- Reaches forward from a slide carriage to hold a contact gauge over a turning shaft.
- Datum: centre of the carriage face, x forward, y up.
- Carriage face 32 x 30 mm: M3 threads on a 20 mm square, dowels of 2.5 mm at (0, ±11.5) standing out 2.8 mm.
- An adjustable link pivots on an M4 screw at x = 88, on the face away from the carriage, and can swing back along the arm.
- The gauge can swing across the carriage-side face; nothing may stand out there.
- Gauge up to 0.2 kg. In a collision the upright slide's drive can push up or down with 200 N at x = 115. While measuring, a steady 1 N.
- Indoors, oily hands; 100 a year.

The loads are vertical, so the arm is a plate standing on edge, 8 mm thick. It covers the 32 x 30 mm carriage face and tapers to a neck 14 mm deep at x = 24. There a 200 N collision gives 200 × 91/261 = 70 MPa; 6061-T6 yields at about 240 MPa.

Stiffness matters more. Under the gauge's 1 N the long neck bends about 2 µm. That force stays steady through a turn, so the bend barely enters a runout reading, and a deeper arm would only add mass to the slide.

Nothing stands out on either face. The M3 heads sink 4.5 mm into the outer face, well behind the link's sweep, and the M4 head sinks 4 mm into the carriage side, where the gauge passes. Slip-fit dowel holes bring the arm back to the same line after removal.

It is milled from both sides in 6061 and black anodised.

The model, in CadQuery:

```python
"""Probe arm."""

import cadquery as cq

CLEAR = {2: 2.4, 2.5: 2.9, 3: 3.4, 4: 4.5, 5: 5.5, 6: 6.6}
COUNTERBORE = {2: 4.2, 2.5: 5, 3: 6, 4: 8, 5: 10, 6: 11}
LEAD_IN = 0.3
PIN_PLAY = 0.03
SLIDE_W = 30
DOWEL_D = 2.5
DOWEL_SLID = 3.2
TABLE_DOWELS = [(0, -11.5), (0, 11.5)]
CARRIAGE_L = 32
TABLE_PITCH = 20
ARM_T, ARM_W, ARM_NECK, ARM_PIVOT, ARM_L, ARM_BEVEL, ARM_SINK = 8, 14, 24, 88, 98, 4, 4.5


def make_probe_arm():
    edge = [
        (-CARRIAGE_L / 2, SLIDE_W / 2),
        (CARRIAGE_L / 2, SLIDE_W / 2),
        (ARM_NECK, ARM_W / 2),
        (ARM_L - ARM_BEVEL, ARM_W / 2),
        (ARM_L, ARM_W / 2 - ARM_BEVEL),
    ]
    neck = cq.selectors.BoxSelector(
        (ARM_NECK - 1, -ARM_W, 0), (ARM_NECK + 1, ARM_W, ARM_T)
    )
    dowel_d = DOWEL_D + PIN_PLAY
    return (
        cq.Workplane("XY")
        .polyline([(x, -y) for x, y in edge] + edge[::-1])
        .close()
        .extrude(ARM_T)
        .edges("|Z")
        .edges(neck)
        .fillet(6)
        .faces(">Z")
        .workplane(origin=(0, 0, 0))
        .rarray(TABLE_PITCH, TABLE_PITCH, 2, 2)
        .cboreHole(CLEAR[3], COUNTERBORE[3], ARM_SINK)
        .faces("<Z")
        .workplane(origin=(0, 0, 0))
        .pushPoints(TABLE_DOWELS)
        .cskHole(dowel_d, dowel_d + 2 * LEAD_IN, 90, depth=DOWEL_SLID)
        .faces("<Z")
        .workplane(origin=(ARM_PIVOT, 0, 0))
        .cboreHole(CLEAR[4], COUNTERBORE[4], 4)
    )


result = make_probe_arm()
```
